Toothed pulley for a servo motor that turns a robot's forearm shaft, one to one. Positions are from the motor's mounting face.

- Motor shaft: Ø19, 40 long, with a 6 mm key.
- Belt: HTD 5M, 9 mm wide, its middle at 69.5 mm. That is well past the shaft's end, because another belt runs nearer the motor.
- The driven pulley has 40 teeth. It has a rim only on the side away from the motor, its inner face at 74.5.
- Motor and pulley go in together through a Ø113 hole.

Torque is limited to 2.8 Nm, at up to 3,870 rpm and reversing often. It runs dry in a closed case. The pulley must not creep along the shaft. We build 300 robots a year with one each.

Forty teeth match the driven pulley and give a toothed diameter of 62.5 mm. At 2.8 Nm the belt pulls with only 2.8 / 0.0318 = 88 N, so position shapes this part more than strength does.

The belt runs 29.5 mm beyond the shaft's end. A Ø40 hub, 56 mm long, therefore reaches back toward the motor and grips 33.5 mm of shaft. Two M4 set screws at 90° to each other, 20.5 mm from the motor's face, stop it creeping; the key takes the torque.

There is one rim, Ø69 and 2 mm thick, on the motor's side. Together with the other pulley's rim it keeps the belt in a 10 mm lane. The open side lets the belt be slipped on, and lets the cutter run out when the 3.2 mm grooves are milled.

It is turned from C45 bar, which holds the key and threads through constant reversing.

The part in CadQuery (millimetres):

```python
"""A4 motor pulley. z = 0 is its toothed end, 76.5 mm from the motor's mounting face; z runs toward the motor."""

import math
import cadquery as cq

EDGE_BREAK = 0.5
KEY = 6
KEYWAY_DEPTH = 2.8
BELT_PITCH = 5
BELT_CORD = 0.57
GROOVE_WIDTH, GROOVE_DEPTH = 3.2, 2.2
PULLEY_FACE, PULLEY_FLANGE, PULLEY_RIM = 12, 2, 3
REAR_TEETH = 40
BORE, HUB, HUB_LENGTH = 19, 40, 56
SET_SCREW_M = 4

pulley_diameter = round(REAR_TEETH * BELT_PITCH / math.pi - 2 * BELT_CORD, 2)
flange_diameter = round(pulley_diameter) + 2 * PULLEY_RIM
hub_from = PULLEY_FACE + PULLEY_FLANGE
length = hub_from + HUB_LENGTH

# Teeth from z = 0, then the flange, then the hub.
wheel = (
    cq.Workplane("XZ")
    .polyline([
        (BORE / 2 + EDGE_BREAK, 0),
        (pulley_diameter / 2 - EDGE_BREAK, 0),
        (pulley_diameter / 2, EDGE_BREAK),
        (pulley_diameter / 2, PULLEY_FACE),
        (flange_diameter / 2 - EDGE_BREAK, PULLEY_FACE),
        (flange_diameter / 2, PULLEY_FACE + EDGE_BREAK),
        (flange_diameter / 2, hub_from - EDGE_BREAK),
        (flange_diameter / 2 - EDGE_BREAK, hub_from),
        (HUB / 2, hub_from),
        (HUB / 2, length - EDGE_BREAK),
        (HUB / 2 - EDGE_BREAK, length),
        (BORE / 2 + EDGE_BREAK, length),
        (BORE / 2, length - EDGE_BREAK),
        (BORE / 2, EDGE_BREAK),
    ])
    .close()
    .revolve(360, (0, 0, 0), (0, 1, 0))
)

grooves = (
    cq.Workplane("XY")
    .polarArray(pulley_diameter / 2, 0, 360, REAR_TEETH)
    .slot2D(2 * GROOVE_DEPTH, GROOVE_WIDTH)
    .extrude(PULLEY_FACE)
)
wheel = wheel.cut(grooves)

keyway = cq.Workplane("XY").box(BORE / 2 + KEYWAY_DEPTH, KEY, length, centered=(False, True, False))
wheel = wheel.cut(keyway)

# set screws at 90 and 180 degrees, each from the axis out through the hub
level = hub_from + max(HUB_LENGTH - 14, HUB_LENGTH / 2)
for plane in ("XZ", "YZ"):
    set_screw = cq.Workplane(plane, origin=(0, 0, level)).circle(SET_SCREW_M / 2).extrude(-HUB)
    wheel = wheel.cut(set_screw)

result = wheel
```
